This rod carries the force of an air cylinder, 1,056 N each way, from the piston to the tooling. Zero is the shoulder that bears on the piston group. Inward, it must centre and clamp a 42 mm stack with 11 mm bores, then enter the rear rod: an 11 mm bore to 56.5 mm, followed by M10x1.25 thread to 74 mm. That joint is tightened to 20 N m, about 11 kN, and takes blows of 2.5 kN; an 8.5 x 1.5 mm O-ring seals it at 21 mm. Outward, the rod slides in a 16 mm bush and air seal, and with the rod retracted the housing ends at 77 mm. The tooling's shoulder sits at 89 mm, with M12x1.25 thread 24 mm long beyond it. The shop has no plated bar, and 20,000 rods are needed a year.

A sliding rod needs strength and a hard, smooth skin, so it is C45, turned, ground, chromed and polished. The 16 mm part is ground to 15.93 mm, since 0.02 mm of chrome a side brings it to 15.97 mm for the bush.

Inward, a 10.985 mm pilot runs 55 mm. It centres the whole stack and goes 13 mm into the rear rod, which keeps the two in line. The M10 stud adds 16 mm. Its weakest section is the 8.2 mm thread relief, where 11,100 N makes 210 MPa. The O-ring groove is 8.6 mm at its root, for a squeeze of 20%.

Outward, the M12 thread starts at the 89 mm shoulder. The spanner flats, 14 mm across and 6 mm long, lie just behind it, from 83 mm, so they stay outside the housing at 77 mm. The shoulder's edge slopes at 30° over 1.5 mm, which eases the seals on.

CAD program (OpenSCAD, mm):

```openscad
// Front rod.

$fn = 96;

BREAK = 0.3;
LEAD_L = 1.5;  // 30 degree lead-in for the seals, in the barrel and on the rods
LEAD = LEAD_L * tan(30);
FLARE = 0.8;  // what the same lead-in adds to the mouth of a small bore
BARREL_L = 74;
CAP_T = 30;
SPIGOT_L = 6;
SPIGOT_END = -CAP_T - SPIGOT_L;
ROD_D = 16;
ROD_PLAY = 0.03;  // the rods are ground undersize, to be f7 once plated
CHROME = 0.02;
END_D = 12;
END_L = 24;
END_EDGE = 1;
SHOULDER_OUT = 30;  // ISO 15552: from the mounting face to the retracted rod's shoulder
FLATS = 14;
FLATS_L = 6;
RELIEF = 1.8;  // thread relief (off the diameter, width)
RELIEF_W = 2.5;
PILOT_D = 11;
PILOT_IN = 13;
STUD_D = 10;
STUD_L = 16;
PILOT_PLAY = 0.015;  // g6 in H7, undercut at the shoulder
PILOT_RELIEF = [10.5, -2, 2];
JOINT_GROOVE = [8.6, -22, 2];
PISTON_L = 32;
PISTON_HUB_L = 3;
PISTON_FACE = PISTON_L / 2 - PISTON_HUB_L;
SPEAR_FLOOR = 5;
BUMPER_T = 5;
FACE = BARREL_L / 2 + CAP_T;
PISTON_AT = -FACE - SPIGOT_END + BUMPER_T + PISTON_FACE;
STACK = PISTON_L + 2 * SPEAR_FLOOR;
FRONT_L = FACE + SHOULDER_OUT - PISTON_AT - STACK / 2;
PILOT_L = STACK + PILOT_IN;
FLARE_L = FLARE / 2 * LEAD_L / LEAD;
ROD = ROD_D - ROD_PLAY - 2 * CHROME;
PILOT = PILOT_D - PILOT_PLAY;
STUD_OUTLINE = [[PILOT, 0], [PILOT, FLARE_L - PILOT_L], [STUD_D, -PILOT_L],
                [STUD_D, END_EDGE - PILOT_L - STUD_L], [STUD_D - 2 * END_EDGE, -PILOT_L - STUD_L]];
ROD_FOOT = [[ROD, BREAK], [ROD - 2 * BREAK, 0]];
eps = 0.01;

// Outline from a rod's tip to the end of the seal lead-in behind its shoulder.
function rod_end(tip, thread) =
    [[END_D - 2 * END_EDGE, tip], [END_D, tip - END_EDGE], [END_D, tip - thread],
     [ROD - 2 * LEAD, tip - thread], [ROD, tip - thread - LEAD_L]];

// Half section of an outline of [diameter, z], closed along the axis.
module half_section(outline) {
    ends = [[0, outline[len(outline) - 1][1]], [0, outline[0][1]]];
    polygon([for (p = concat(outline, ends)) [p[0] / 2, p[1]]]);
}

// Half section of a groove: [diameter at its floor, z, width].
module groove_section(groove) {
    translate([groove[0] / 2, groove[1]])
        square([ROD_D, groove[2]]);
}

// What the mill takes off a rod behind its shoulder.
module spanner_flats(shoulder) {
    for (side = [-1, 1])
        translate([side * (FLATS + ROD_D) / 2 - ROD_D / 2, -ROD_D / 2, shoulder - FLATS_L])
            cube([ROD_D, ROD_D, FLATS_L + eps]);
}

// As made it keeps a centre hole in each end
module rod() {
    difference() {
        rotate_extrude()
            difference() {
                half_section(concat(rod_end(FRONT_L + END_L, END_L), ROD_FOOT, STUD_OUTLINE));
                for (groove = [[END_D - RELIEF, FRONT_L, RELIEF_W],
                               [STUD_D - RELIEF, -PILOT_L - RELIEF_W, RELIEF_W],
                               PILOT_RELIEF, JOINT_GROOVE])
                    groove_section(groove);
            }
        spanner_flats(FRONT_L);
    }
}

rod();
```
